Rotor shake blurs a drone's video. Four of these parts carry the camera gimbal, one near each corner, and must keep the shake out.

- Each joins two level plates, both 1.2 mm thick with a 5.4 mm hole. The holes are in line, and the plates' facing sides are 5.0 mm apart.
- The upper plate is fixed to the drone. The lower one hangs, with 24 g on the four parts together.
- The rotors hover at 9,000 rpm, which is 150 Hz. No more than a sixth of that shake may reach the lower plate.
- The load hangs about midway between the front and rear pairs, so a hard landing pulls each of the four with about 2 N.
- They are fitted by hand, without glue or tools that could mark the plates.
- Use is outdoors, in warm and cold weather; 240,000 a year.

To pass less than a sixth at 150 Hz, the gimbal should bounce at about 50 Hz, which lets 1 / (3² - 1) = an eighth through. For 24 g on four parts that means (2π × 50)² × 0.024 / 4 = 0.6 N/mm each.

A solid plug this short would be far too stiff, so I make a thin hollow ball: 7.4 mm across, 3 mm high, with a 0.5 mm wall. Silicone of 40 Shore A suits it, since it stays soft in the cold. The stiffness is an estimate to be tested.

Above and below, the ball runs into a 5.4 mm neck with a collar on each side of the plate. The collars are 6.4 mm across, and the outer ones taper, so the end can be pulled through the hole and springs back. Whether they hold 2 N also needs a test.

The part is open right through and pressed round a mandrel. To come off, its 4.3 mm bore stretches over a 6.4 mm bulge, about 50%, which silicone allows.

CAD program (CadQuery, mm):

```python
"""Damper. A thin hollow ball of 40 Shore A, 0.6 N/mm: four carry the gimbal at 50 Hz, a third of the rotors' hovering speed. Its origin is on the lower plate's underside."""

import cadquery as cq

DAMPER_BALL = (7.4, 3)
DAMPER_NECK = 5.4
DAMPER_WALL = 0.5
DAMPER_COLLAR = 0.5
LOWER_PLATE_Z, UPPER_PLATE_Z, PLATE = 38.3, 44.5, 1.2


def rect(x0, x1, y0, y1):
    return [(x1, y0), (x1, y1), (x0, y1), (x0, y0)]


neck, top = DAMPER_NECK / 2, UPPER_PLATE_Z + PLATE - LOWER_PLATE_Z


def damper_body(inset=0):
    """The neck and the ball; with inset, the room inside them."""
    d, height = DAMPER_BALL
    ball = (
        cq.Workplane("XY", origin=(0, 0, (top - height) / 2 + inset))
        .circle(d / 2 - inset)
        .extrude(height - 2 * inset)
        .edges("%CIRCLE")
        .fillet(height / 2 - 0.05 - inset)
    )
    tube = cq.Workplane("XY", origin=(0, 0, -PLATE)).circle(neck - 1.1 * inset).extrude(top + 2 * PLATE)
    return ball.union(tube)


collars = [[(1, -PLATE), (neck, -PLATE), (neck + DAMPER_COLLAR, -0.4), (neck + DAMPER_COLLAR, 0), (1, 0)], rect(1, neck + DAMPER_COLLAR, PLATE, PLATE + DAMPER_WALL)]
damper = damper_body()
for collar in collars:
    for corners in (collar, [(r, top - z) for r, z in collar]):
        damper = damper.union(cq.Workplane("XZ").polyline(corners).close().revolve(360, (0, 0), (0, 1)))
damper = damper.cut(damper_body(DAMPER_WALL))

result = damper
```
